- Grips and cushions the load on the turntable of a powered machinery skate.
- Lies on a steel disc of 320 mm with a 1 mm edge chamfer. Datum: the disc's centre and top face.
- The load face must be 12 mm above the disc.
- In the centre, a 50 mm recess holds a retaining screw that stands 4.7 mm above the disc and must stay reachable.
- Two stop blocks, 170 x 25 mm, stand in pockets of 182 x 25.5 mm, centred 112 mm to either side of the centre.
- A 180 mm wide steel beam lies between the blocks and presses with up to 170 kN.
- Indoors, with some oil and grit. 300 a year.

Over 51,700 mm² the beam presses with 3.3 MPa; the stud tops start at about 9 and flatten. Natural rubber grips steel well and stands being squashed again and again, but oil swells and softens it. With oil about, the pad is made of nitrile rubber (NBR), which stands both the squashing and mineral oil. Pressing it in a mould gives the sheet and its studs in one step.

The pad is 316 mm across, which keeps it inside the disc's chamfer. A 7 mm base carries 5 mm studs in six rings. The gaps give the rubber somewhere to go under load and take up grit. Stud sides slope 20 degrees, so the pad peels out of the mould.

A 50 mm hole leaves the retaining screw in reach, and the 12 mm height keeps the screw's head below the load. Two windows of 184 x 28 mm clear the blocks' pockets by about 1 mm all round. Hole and windows have raised rims, so their edges are as high as the studs. Studs centred in a window or within 3 mm of it are left out; twelve others reach into the windows and are trimmed at their edges.

The part in build123d (millimetres):

```python
"""Turntable pad, moulded in nitrile rubber (NBR) to stand oil."""

from build123d import *

PAD_D = 316
PAD_BASE = 7
STUD_H = 5
STUD_TAPER = 20
STUD_RINGS = ((41, 12), (62, 20), (83, 26), (104, 32), (125, 40), (146, 48))  # radius, studs
RING_STUD = (17, 15)
CENTRE_HOLE = 50
CENTRE_RIM = 58
BLOCK_Y = 112
BLOCK_WINDOW = (184, 28)
WINDOW_RIM = 4
UP = (Align.CENTER, Align.CENTER, Align.MIN)


def stud(length, width):
    with BuildPart() as one:
        with BuildSketch():
            Rectangle(length, width)
        extrude(amount=STUD_H, taper=STUD_TAPER)
    return one.part


spots = [spot for r, count in STUD_RINGS for spot in PolarLocations(r, count, 180 / count).locations]
free = [spot for spot in spots if abs(spot.position.X) > BLOCK_WINDOW[0] / 2 + 3 or abs(abs(spot.position.Y) - BLOCK_Y) > BLOCK_WINDOW[1] / 2 + 3]
with BuildPart() as pad:
    Cylinder(PAD_D / 2, PAD_BASE, align=UP)
    Cylinder(CENTRE_RIM / 2, PAD_BASE + STUD_H, align=UP)
    with BuildSketch(Plane.XY.offset(PAD_BASE)):  # rims round the blocks
        with Locations((0, -BLOCK_Y), (0, BLOCK_Y)):
            RectangleRounded(*[size + 2 * WINDOW_RIM for size in BLOCK_WINDOW], WINDOW_RIM)
        Circle(PAD_D / 2 - 1, mode=Mode.INTERSECT)
    extrude(amount=STUD_H, taper=2)
    with Locations(*[Pos(Z=PAD_BASE) * spot for spot in free]):
        add(stud(*RING_STUD))
    with BuildSketch():
        Circle(CENTRE_HOLE / 2)
        with Locations((0, -BLOCK_Y), (0, BLOCK_Y)):
            RectangleRounded(*BLOCK_WINDOW, 2)
    extrude(amount=PAD_BASE + STUD_H, mode=Mode.SUBTRACT)

result = pad.part
```
